Needed: a soft stop for each end of a small air piston's stroke, two in every gripper.
- Each is glued on a flat metal face, round a stub 10.9 mm across and 0.8 mm high.
- It fills a 1.5 mm gap between that face and what it lands on. At one end that is a flat piston with an 8 mm hole in its middle, at the other a bush 18 mm outside and 10 mm inside.
- It bears up to 393 N at rest, and throttled landings.
- The cylinder bore is 25 mm. Air at 2 to 8 bar enters outside the stop and must act on the whole piston from the start.
- Mineral grease, oily air, -10 to +80 °C.
- 2,000 a year.

Grease and oily air point to nitrile, and a flat part 1.5 mm thick can be cut straight from sheet on a steel-rule die, with no mould. I take a hard grade, 90 Shore A, so that the end position stays firm.

The hole is 11 mm, an easy fit on the stub. The outside is 17 mm, which keeps the rubber fully on the 18 mm bush. That leaves 126 mm² of rubber, so 393 N presses it with about 3 MPa.

A closed ring would seal against the piston and keep air off the 17 mm circle: 227 of the piston's 491 mm², nearly half the starting force. One gap 2 mm wide lets the air in and costs little area.

The model, in FreeCAD:

```python
"""Cushion."""

import FreeCAD as App
import Part
from FreeCAD import Vector

CUSHION_D, CUSHION_BORE, CUSHION_T, CUSHION_GAP = 17, 11, 1.5, 2  # 90 Shore A; the gap lets the air at the whole piston

cushion = Part.makeCylinder(CUSHION_D / 2, CUSHION_T)
bore = Part.makeCylinder(CUSHION_BORE / 2, CUSHION_T)
gap = Part.makeBox(CUSHION_D, CUSHION_GAP, CUSHION_T, Vector(0, -CUSHION_GAP / 2, 0))
cushion = cushion.cut(bore).cut(gap).removeSplitter()

result = cushion
Part.show(result)
```
